Inside a drill's arbor, one small part has two jobs. It shuts off the coolant until the cutter is on the work, and afterwards pushes the slug out of the cutter.

Take the top of the valve seat as zero. The seat is a flat rubber ring with a 10 mm hole, 2 mm thick, with a thin washer and a snap ring below it. Above it the arbor's bore is 16 mm, up to a roof at 102. Coolant enters from the side at 15.7. A compression spring, 14.5 mm outside with 1.2 mm wire, acts between roof and plunger. It pushes with 8 N when shut and must not be pressed below 25 mm.

The cutter's pilot pin comes up through the seat and lifts the plunger by up to 65 mm, which is where it must stop. Water-based coolant, fine chips. 3,000 pieces yearly.

Brass C360 resists the coolant, slides well in a steel bore and turns quickly.

A 6 mm nose reaches 5 mm down through the seat to meet the pilot pin. Above it, an 11.8 mm face covers the 10 mm hole by 0.9 mm all round and shuts off the coolant.

The head is 15.9 mm across, so the bore guides it with 0.05 mm a side. A full round head would block the flow. Four flats, 12 mm apart, leave more than 50 mm² for the coolant, and the corners between them still guide.

The spring sits on the four corners of the head's top, at 8 mm. A 9 mm stem inside it ends at 37 mm. After 65 mm of lift the stem meets the roof, 37 + 65 = 102, and the spring still has 29 mm. The stem thus stops the plunger before the coils close.

The part in FreeCAD (millimetres):

```python
"""Plunger. Coolant valve and slug ejector; the pilot pin lifts its nose, and the coolant passes its flats"""

import FreeCAD as App
import Part
from FreeCAD import Vector

VALVE_Z, PLUNGER_BORE, PLUNGER_ROOF, PLUNGER_HEAD, PLUNGER_TRAVEL = 43, 16, 145, 8, 65  # for cuts 50 deep with a pilot pin 14 longer than its cutter

PLUNGER_TOP, PLUNGER_AF = PLUNGER_ROOF - PLUNGER_TRAVEL - VALVE_Z, 12

body = Part.makeCylinder(6 / 2, 5, Vector(0, 0, -5)).multiFuse([
    Part.makeCylinder(11.8 / 2, 2),
    Part.makeCylinder((PLUNGER_BORE - 0.1) / 2, PLUNGER_HEAD - 2, Vector(0, 0, 2)),
    Part.makeCylinder(9 / 2, PLUNGER_TOP - PLUNGER_HEAD, Vector(0, 0, PLUNGER_HEAD)),
])
end_edges = [e for e in body.Edges if all(round(v.Z, 3) in (-5, PLUNGER_TOP) for v in e.Vertexes)]
body = body.makeChamfer(0.5, end_edges)

flats = Part.makeBox(
    PLUNGER_AF, PLUNGER_AF, 2 * PLUNGER_TOP,
    Vector(-PLUNGER_AF / 2, -PLUNGER_AF / 2, -PLUNGER_TOP),
)
result = body.common(flats)
Part.show(result)
```
